This plate is the spine of a small racing quadcopter. Datum: frame centre, x toward the tail.

- Four 4 mm arms lie on one face, held by M3 screws at (±5.25, ±7), (±15.25, ±15.25) and (±18, ±24). A brace closes the clamp beyond them.
- Eight M3 standoffs, 5 mm across, stand on the other face at (-76, ±14), (±28.25, ±15.25) and (75, ±14).
- Two upright camera plates locate here by tabs 4.9 x 1.5 mm, long side along x, at x -65 and -37.6, y ±14.85.
- A camera pedestal takes M2 screws at (-66, ±10.25).

At full thrust the clamp puts 340 N of push or pull across the plate's middle, in its plane. Propeller discs reach to y ±25.8 at x ±68.5; stay 5 mm away. An antenna nut needs the space behind x 82. The plate must not conduct and may weigh 19 g. We need 3,000 a year.

The plate has to join three groups of fixings on little mass, without conducting. Phenolic laminate insulates. At 2 mm it comes to about 16 g, where 2.5 mm would pass 20 g and glass-epoxy 21 g.

It is drilled and routed from sheet. The body is 36.6 mm wide, which leaves 7 mm to the propeller discs, and it ends at x 80.5, clear of the antenna nut. Only the outer clamp screws lie beyond that width, so lobes spread to 60 mm there and keep nearly 6 mm from screw centre to edge.

Triangular windows leave crossed webs between the fixings. Beside the two windows at the clamp, at least 26 x 2 mm remains on the centreline: 340 / 52 = 7 MPa. Window corners are R1.2 for a 2 mm cutter.

The tab slots are 5.7 x 1.6 mm with R0.6 corners, which stop the tabs endways. M3 holes are 3.2 mm, with a 0.3 mm lead-in on the face where the screws enter.

The model, in CadQuery:

```python
"""Lower plate. The spine: it closes the arm clamp and carries the standoffs."""

import cadquery as cq

PLATE_T = 2
THIN_T = 1.5
STACK = 30.5  # flight controller pattern, M3 on a 30.5 square
INNER_SCREW, STACK_SCREW, OUTER_SCREW = (5.25, 7), (STACK / 2, STACK / 2), (18, 24)
CLAMP = [INNER_SCREW, STACK_SCREW, OUTER_SCREW]  # the three screws of one arm
NOSE_POST, MID_POST, TAIL_POST = (-76, 14), (28.25, STACK / 2), (75, 14)
M3_CLEAR, M2_CLEAR = 3.2, 2.2
LEAD_IN = 0.3  # chamfer where a screw enters a plate
WINDOW_R = 1.2
LOWER_W = 36.6
LOWER_NOSE, LOWER_TAIL = -84, 80.6
NOSE_SWEEP, TAIL_SWEEP, END_R, POINT_R = 3.4, 1.8, 4.8, 12
LOWER_LOBE = [(6.5, 25, 14), (17, 32, 8.5), (35.5, LOWER_W / 2, 18)]
FRONT_X, REAR_X = -52.8, 52  # middles of the two crossed webs
FRONT_TRIANGLE, REAR_TRIANGLE = (5.8, 19.1, 7.6), (5.2, 18, 7.5)  # point, base, half width
SIDE_TRIANGLE = (3.3, 11.2, 13.6)
ROOT_TRIANGLE = (11, 21, 10.8)  # under the brace
CAMERA_WINDOW = [(0, 3.5, 10), (8, 8.8, WINDOW_R), (5.2, 12.8, WINDOW_R)]
BRACKET_HOLE = (-66, 10.25)  # M2 screws of a pedestal camera bracket
CAMERA_W, BAY_PLAY = 28, 0.2  # full-size FPV camera, 28 mounting width
BAY_W = CAMERA_W + BAY_PLAY
TAB_X = (-65, -37.6)
TAB_PLAY = 0.1  # across the slots, and no more along them, where the round corners stop the tab
TAB_SLOT, TAB_SLOT_R = (5.7, THIN_T + TAB_PLAY), 0.6


def both_sides(*points):
    return [(x, side * y) for x, y in points for side in (-1, 1)]


def four_ways(*points):
    return both_sides(*[(end * x, y) for x, y in points for end in (-1, 1)])


POSTS = both_sides(NOSE_POST) + four_ways(MID_POST) + both_sides(TAIL_POST)
CLAMP_HOLES = four_ways(*CLAMP)
TAB_SLOTS = both_sides(*[(x, (BAY_W + THIN_T) / 2) for x in TAB_X])


def outline(corners):
    """A plate-thick solid through corners (x, y, radius), each rounded with its own radius."""
    sketch = cq.Sketch().polygon([corner[:2] for corner in corners + corners[:1]])
    for x, y, radius in corners:
        if radius:
            corner = cq.selectors.NearestToPointSelector((x, y, 0))
            sketch = sketch.reset().vertices(corner).fillet(radius)
    return cq.Workplane("XY").placeSketch(sketch.reset()).extrude(PLATE_T)


def mirrored_in_y(half):
    """The corners of one side, followed by those of the other."""
    return half + [(x, -y, r) for x, y, r in reversed(half) if y]


def mirrored_in_x(half):
    """The corners of one end, after those of the other."""
    return [(-x, y, r) for x, y, r in reversed(half) if x] + half


def triangle_corners(point, base, half_width):
    """A window beside a crossed web: it points at the origin from +x."""
    return mirrored_in_y([(point, 0, WINDOW_R), (base, half_width, WINDOW_R)])


def triangle(*sizes):
    return outline(triangle_corners(*sizes))


edge = LOWER_W / 2
plate = outline(mirrored_in_y([(LOWER_NOSE, 0, POINT_R), (LOWER_NOSE + NOSE_SWEEP, edge, END_R), *mirrored_in_x(LOWER_LOBE),
                               (LOWER_TAIL - TAIL_SWEEP, edge, END_R), (LOWER_TAIL, 0, POINT_R)]))
camera_window = outline(mirrored_in_x(CAMERA_WINDOW))
front, rear, side, root = (triangle(*sizes) for sizes in (FRONT_TRIANGLE, REAR_TRIANGLE, SIDE_TRIANGLE, ROOT_TRIANGLE))

# each window comes in a pair, half a turn apart about (x, 0)
for window, x, angle in [
    (front, FRONT_X, 0),
    (camera_window, FRONT_X, 0),
    (root, 0, 0),
    (rear, REAR_X, 0),
    (side, REAR_X, 90),
]:
    for turn in (angle, angle + 180):
        plate = plate.cut(window.rotate((0, 0, 0), (0, 0, 1), turn).translate((x, 0, 0)))

tab_slots = (
    cq.Workplane("XY")
    .pushPoints(TAB_SLOTS)
    .box(*TAB_SLOT, PLATE_T, centered=(True, True, False))
    .edges("|Z")
    .fillet(TAB_SLOT_R)
)

result = (
    plate.cut(tab_slots)
    .faces(">Z")
    .workplane(origin=(0, 0, 0))
    .pushPoints(POSTS + CLAMP_HOLES)
    .cskHole(M3_CLEAR, M3_CLEAR + 2 * LEAD_IN, 90)
    .faces(">Z")
    .workplane(origin=(0, 0, 0))
    .pushPoints(both_sides(BRACKET_HOLE))
    .hole(M2_CLEAR)
)
```
